Top housing of a 4 kg round floor robot. It also encloses the rear half; a sprung bumper covers the front.

From the robot's centre at floor level, in mm (x left, y forward, h up):
- Chassis supports at h 28: (−154.5, −39.5), (157, −28), (−74, 118.5), (114, 101), (−74, −143), (76, −141).
- Loose lid, 339.2 across, lies at h 83.8.
- Bumper: inner radius 173, top h 80.4, moves 3 inward.
- Dust bin, 147.5 × 45, lifts out at (8.5, −28.7); its catches stand 2.8 out at y −24.
- Laser scanner at (0, 38): 50 mm head, three fixings at radius 32 and 20°, 110° and 250° from x toward y, h 74.
- Three 11 mm keys, 17 apart, at y 108.
- Cap over the scanner: four pillars, feet at h 89.4, centred at radius 31.3 and 45°, 135°, 225° and 315°, each with a screw from below. They bring 550 N of a knock.
- Lid's magnets, 5 mm across: (±48, 152) and (±30, −152).
- Key board at h 76, fixed at (0, 94.5) and (±12, 121); its slide switch at (35, 108) is reached under the lid.
- Wheel-drop switches at (±113.6, 38.3), tops at h 79.2, to be kept on their pegs.
- Chassis' front wall: outer radius 164.3, top h 72, with gaps at 50° to 70°, 110° to 128° and beyond 134°.
- Station, behind: contacts x ±14, h 52; infrared h 36.6; air nozzle x 46.8, h 59.5; 8 mm valve h 66.
- Fan exhaust: x −62 to −24, h 25 to 66.
- 300,000 a year.

One moulding has to join the deck, the scanner's seat and the rear wall, so I use injection-moulded ABS. Deck and wall are 3 mm thick. A rim 2.8 high surrounds the lid with 0.4 of play, and a scoop 38 wide lets fingers under its rear edge.

The rear wall grows from radius 173.5 at the deck to 174.5 at its foot, which is its draft. Every station opening, vent and exhaust slot is cut straight along y, so a single slide forms them all. Nine slots of 35 × 2.4 give the exhaust 7.6 cm².

In front, a 2.6 mm skirt at radius 164.3 stands 8.7 inside the bumper, well clear of its 3 mm stroke. Six posts reach down to the chassis supports and take screws from below.

Round the scanner a 76 mm collar rises from the deck, with a 54 mm hole for the 50 mm head. Three posts inside it carry the scanner hanging.

The model, in CadQuery:

```python
"""Upper shell. The origin is on the robot's axis, 104 above the floor, level with the crown of the scanner's cap; z points down, so z = 104 - h."""

import math
import cadquery as cq

DRAFT, DEEP_DRAFT, SEAT_DRAFT = 1, 0.6, 0.7  # usual, on tall walls, in bores and on journals
WALL = 2.0
THICK = 3.0
LEAD_IN = 0.3
BIG_PILOT = 2.3
BIG_BOSS = 6.2
SMALL_PILOT = 1.7
SMALL_CLEAR = 2.5
SMALL_BOSS = 5.0
SHELL_R = 174.5
LID_Z, DECK_Z, DECK_IN = 17.4, 20.2, 23.2
FLOOR_Z = 82
SWITCH_T = 5.8
CHASSIS_FRONT_R = 164.3
SPLIT_Y = 3
WELL_ROOF = 30.6
BIN_X = (-65, 82)
BIN_Y = (-53.4, -6.4)
EMPTY_Z = 44.5
DUCT_X = 46.8
DUCT_THROAT = (12.4, 24)
SHELL_POSTS, SHELL_POST_Z = [(-154.5, -39.5), (157, -28), (-74, 118.5), (114, 101), (-74, -143), (76, -141)], 76
BIN_HOOK_Y = -24
FRONT_WALL_Z = 32
CONTACT_X = 14
CONTACT_Z = 60
CONTACT_W = 10
RECEIVER_POST = (0, -152)
RECEIVER_Z = 67.4
COVER_R = 164.5
DROP_SWITCH = (113.6, 38.3)
DECK_R, LID_R = 173.5, 169.6
SKIRTS, SKIRT_Z = [(51, 69), (111, 127), (135, 148)], 68
DECK_RIBS = [((46, 56, 66, 80, 90, 100, 114), 126, 163), ((-148, -138, -128, -120), 110, 171.5), ((-110,), 138, 171.5), ((-24,), 146, 171.5)]  # angles, and from what radius to what
TURRET = (0, 38)
TURRET_D = 76
COLLAR_Z = 14
PILLAR_R = 32
PILLAR_W, PILLAR_ENDS, PILLAR_SINK = 5.2, (29.4, 33.2), 0.6  # the pillars bear 550 N of a knock, and their feet stand in pockets
LIDAR_HEAD_D = 50
LIDAR_Z = 30
LIDAR_POSTS = (20, 110, 250)
KEYS = [(-17, 108), (0, 108), (17, 108)]
KEY_D = 11
KEY_BOARD_Z = 28
KEY_POSTS = [(0, 94.5), (-12, 121), (12, 121)]
LID_MAGNETS, LID_MAGNET_D = [(-48, 152), (48, 152), (-30, -152), (30, -152)], 5  # 20 N hold the lid, and 11 N lift it at the scoop
SCOOP_W, SCOOP_Y, SCOOP_Z = 38, -157, 30.2  # room for two fingers under the lid's rear edge
POWER_SWITCH = (35, 108)
VENT_X, VENT_Z, VENT_PITCH, VENTS = (84, 114), 44, 4.2, 7
GRILLE_X, GRILLE_Z, GRILLE_SLOT, GRILLE_SLOTS = (-60.5, -25.5), 41.5, 2.4, 9
REFILL, REFILL_Y = (0, 38), -173.2  # (x, z) and y of its mouth


def polar(r, angle, at=(0, 0)):
    return at[0] + r * math.cos(math.radians(angle)), at[1] + r * math.sin(math.radians(angle))


def taper(depth, draft=DRAFT):
    return abs(depth) * math.tan(math.radians(draft))


def plate(length, width, r, places, z0, z1, draft=DRAFT, angle=0):
    """A plate with corners r at each place, as it is at z0, extruded to z1 and narrowing by the draft."""
    outline = cq.Sketch().rect(length, width, angle)
    if r:
        outline = outline.vertices().fillet(r)
    solid = cq.Workplane("XY", origin=(0, 0, z0)).placeSketch(outline).extrude(z1 - z0, taper=draft)
    return cq.Workplane("XY").pushPoints(places).eachpoint(solid)


def turned(profile, places=((0, 0),)):
    """The profile (radius, z) turned about z at each place."""
    solid = cq.Workplane("XZ").polyline(profile).close().revolve(360, (0, 0, 0), (0, 1, 0))
    return cq.Workplane("XY").pushPoints(places).eachpoint(solid)


def holes(places, d, z0, z1):
    """Cored holes from their mouth at z0 to z1. Wide deep ones have draft, and the size d at their far end."""
    wide = d / 2 + (taper(z1 - z0, SEAT_DRAFT) if d > 3.05 and abs(z1 - z0) > 3 else 0)
    return turned([(0, z0), (wide, z0), (d / 2, z1), (0, z1)], places)


def posts(places, root, top, d=BIG_BOSS):
    """Screw posts, d across at the top."""
    return turned([(0, root), (d / 2 + taper(top - root), root), (d / 2, top), (0, top)], places)


def pilots(places, d, z0, z1):
    """Pilot holes for thread-forming screws, with a lead-in and draft; d across where the thread grips."""
    r = d / 2 + taper(2.5, SEAT_DRAFT)
    return turned([(0, z0), (r + LEAD_IN, z0), (r, z0 + math.copysign(LEAD_IN, z1 - z0)), (r - taper(z1 - z0, SEAT_DRAFT), z1), (0, z1)], places)


def skirt(outer, inner, a0, a1, z0, z1):
    """A part of a ring from angle a0 to a1, narrowing from z0 to z1."""
    t = taper(z1 - z0, DEEP_DRAFT)
    wedge = (
        cq.Workplane("XY", origin=(0, 0, z0))
        .polyline([(0, 0), polar(400, a0), polar(400, (a0 + a1) / 2), polar(400, a1)])
        .close()
        .extrude(z1 - z0, taper=DEEP_DRAFT)
    )
    return turned([(inner, z0), (outer, z0), (outer - t, z1), (inner + t, z1)]).intersect(wedge)


PILLARS = [polar(PILLAR_ENDS[0] + 1.9, 45 + 90 * k, TURRET) for k in range(4)]
LIDAR_SCREWS = [polar(PILLAR_R, a, TURRET) for a in LIDAR_POSTS]


def inner(x):
    """How far behind the axis the rear openings begin, x from the middle."""
    return math.sqrt((SHELL_R - THICK - 1.6) ** 2 - x * x)


def opening(length, width, r, places, start, draft):
    """Openings to the rear at each (x, z), of the given size at y = -start and widening outwards."""
    grow = taper(200 - start, draft)
    outline = cq.Sketch().rect(length + 2 * grow, width + 2 * grow)
    if r:
        outline = outline.vertices().fillet(r + grow)
    solid = cq.Workplane("XZ", origin=(0, -200, 0)).placeSketch(outline).extrude(start - 200, taper=draft)
    return cq.Workplane("XY").pushPoints([(x, 0, z) for x, z in places]).eachpoint(solid)


def rear_openings():
    """Cooling and speaker slots, the exhaust grille, windows for the contacts and the dock receiver, the emptying port and the refill port."""
    slots = [(s * sum(VENT_X) / 2, VENT_Z + VENT_PITCH * k) for s in (1, -1) for k in range(VENTS)]
    grille = [(sum(GRILLE_X) / 2, GRILLE_Z + VENT_PITCH * k) for k in range(GRILLE_SLOTS)]
    contacts = [(s * CONTACT_X, CONTACT_Z - 8) for s in (1, -1)]
    start = inner(REFILL[0] + 5)
    refill = cq.Solid.makeCone(
        7.9 / 2, 7.9 / 2 + taper(200 - start, SEAT_DRAFT), 200 - start, cq.Vector(REFILL[0], -start, REFILL[1]), cq.Vector(0, -1, 0)
    )
    return (
        opening(VENT_X[1] - VENT_X[0], 2, 0, slots, inner(VENT_X[1]), DEEP_DRAFT)
        .add(opening(GRILLE_X[1] - GRILLE_X[0], GRILLE_SLOT, 0, grille, inner(GRILLE_X[0]), DEEP_DRAFT))
        .add(opening(CONTACT_W - 2, 8, 1, contacts, inner(CONTACT_X + 5), DRAFT))
        .add(opening(16, 6, 2, [(RECEIVER_POST[0], RECEIVER_Z)], inner(CONTACT_X + 5), DRAFT))
        # the station's nozzle reaches through the port and seals on the duct's end
        .add(opening(DUCT_THROAT[0] + 7, DUCT_THROAT[1] + 7, 3, [(DUCT_X, EMPTY_Z)], inner(DUCT_X + 10), DRAFT))
        .add(refill)
    )


def finger_scoop():
    grow = taper(SCOOP_Z - LID_Z + 1, 3 * DRAFT)
    return plate(SCOOP_W + 2 * grow, SCOOP_Y + 180 + 2 * grow, 5 + grow, [(0, (SCOOP_Y - 180) / 2)], LID_Z - 1, SCOOP_Z, 3 * DRAFT)


def bin_opening(grow):
    (x0, x1), (y0, y1) = BIN_X, BIN_Y
    return (
        cq.Workplane("XY", origin=((x0 + x1) / 2, (y0 + y1) / 2, DECK_Z))
        .rect(x1 - x0 + 2 * grow, y1 - y0 + 2 * grow)
        .extrude(DECK_IN - DECK_Z)
        .edges("|Z and <Y").fillet(14 + grow)
        .edges("|Z and >Y").fillet(4 + grow)
    )


end, r = FLOOR_Z + 1.8, TURRET_D / 2

deck = (
    turned([(0, DECK_Z), (LID_R + 0.4, DECK_Z), (LID_R + 0.45, LID_Z), (DECK_R - 0.05, LID_Z), (DECK_R, DECK_IN), (0, DECK_IN)])
    .faces("<Z").edges(cq.selectors.RadiusNthSelector(-1)).fillet(2.4)
)
wall = (
    turned([(DECK_R - THICK, DECK_IN), (DECK_R, DECK_IN), (SHELL_R, end), (SHELL_R - THICK, end)])
    .faces(">Z").edges(cq.selectors.RadiusNthSelector(-1)).fillet(1.2)
    .cut(rear_openings())
)
split = -SPLIT_Y + 0.6
rear = plate(380, split + 190, 0, [(0, (split - 190) / 2)], DECK_IN, end + 1, DEEP_DRAFT)
shell = deck.union(wall.intersect(rear))

x = (COVER_R + 1 + DECK_R - 0.4) / 2
shell = shell.union(plate(DECK_R - COVER_R - 1.4, 3, 0, [(x, split - 1.5), (-x, split - 1.5)], DECK_IN, end, DEEP_DRAFT))  # the wall's ends turn in

# behind the bumper; it reaches into the gaps of the chassis' wall
shell = shell.union(skirt(CHASSIS_FRONT_R, CHASSIS_FRONT_R - 2.6, 3, 177, DECK_IN, FRONT_WALL_Z - 0.2))
for a0, a1 in SKIRTS:
    shell = shell.union(skirt(CHASSIS_FRONT_R - 0.15, CHASSIS_FRONT_R - 2.45, a0, a1, FRONT_WALL_Z - 0.2, SKIRT_Z))

ribs = cq.Workplane("XY")
for angles, r0, r1 in DECK_RIBS:
    for a in angles:
        ribs = ribs.add(plate(r1 - r0, WALL, 0, [polar((r0 + r1) / 2, a)], DECK_IN, DECK_IN + 3.4, angle=a))
shell = shell.union(ribs)

collar = turned([(0, COLLAR_Z), (r - 0.2, COLLAR_Z), (r, DECK_Z), (0, DECK_Z)], [TURRET]).faces("<Z").edges().fillet(1)
shell = (
    shell.union(collar)
    .cut(holes([TURRET], TURRET_D - 4.4, DECK_IN, COLLAR_Z + WALL))
    .union(posts(LIDAR_SCREWS, COLLAR_Z + WALL, LIDAR_Z))
    .union(posts(SHELL_POSTS, DECK_IN, SHELL_POST_Z, 7))
    .union(posts(KEY_POSTS, DECK_IN, KEY_BOARD_Z, SMALL_BOSS))
    .union(posts(LID_MAGNETS, DECK_IN, DECK_IN + 4.6, LID_MAGNET_D + 6))
)

# keep the drop switches on their pegs
shell = shell.union(plate(10, 2, 0.5, [(s * DROP_SWITCH[0], DROP_SWITCH[1] + 2.5) for s in (1, -1)], DECK_IN, WELL_ROOF - SWITCH_T - 0.2, 0))

scoop_top = SCOOP_Z + WALL
scoop_r = DECK_R - 1
scoop = plate(SCOOP_W + 6, SCOOP_Y + 183, 8, [(0, (SCOOP_Y + 3 - 180) / 2)], DECK_IN, scoop_top, 3 * DRAFT).intersect(
    turned([(0, DECK_IN), (scoop_r, DECK_IN), (scoop_r - taper(scoop_top - DECK_IN, 3 * DRAFT), scoop_top), (0, scoop_top)])
)
shell = (
    shell.union(scoop)
    .union(plate(12, WALL, 0.5, [(REFILL[0], REFILL_Y + 10.1)], scoop_top, REFILL[1] - 1.9))  # backs the refill valve against the dock's push
    .cut(finger_scoop())
)

pillar_feet = (
    cq.Workplane("XY", origin=(*TURRET, COLLAR_Z))
    .polarArray(sum(PILLAR_ENDS) / 2, 45, 360, 4)
    .slot2D(PILLAR_ENDS[1] - PILLAR_ENDS[0] + PILLAR_W + 0.2, PILLAR_W + 0.2)
    .extrude(PILLAR_SINK)
)
shell = (
    shell.cut(plate(14, 9, 3, [POWER_SWITCH], DECK_Z, DECK_IN, 0))
    .cut(pillar_feet)
    .cut(bin_opening(0.7))
    .cut(plate(7.2, 14, 0.5, [(x, BIN_HOOK_Y) for x in BIN_X], DECK_Z, DECK_IN, 0))
    .cut(holes([TURRET], LIDAR_HEAD_D + 4, COLLAR_Z, COLLAR_Z + WALL))
    .cut(holes(PILLARS, SMALL_CLEAR, COLLAR_Z, COLLAR_Z + WALL))
    .cut(pilots(LIDAR_SCREWS, BIG_PILOT, LIDAR_Z, COLLAR_Z + WALL))
    .cut(holes(SHELL_POSTS, 3.6, DECK_Z, SHELL_POST_Z - 11))
    .cut(pilots(SHELL_POSTS, BIG_PILOT, SHELL_POST_Z, SHELL_POST_Z - 11))
    .cut(pilots(KEY_POSTS, SMALL_PILOT, KEY_BOARD_Z, DECK_Z))
    .cut(holes(KEYS, KEY_D + 0.6, DECK_Z, DECK_IN))
    .cut(holes(LID_MAGNETS, LID_MAGNET_D + 3.4, DECK_Z, DECK_IN + 0.3))
    .cut(holes(LID_MAGNETS, LID_MAGNET_D + 0.1, DECK_IN + 0.3, DECK_IN + 3.3))
)

result = shell
```
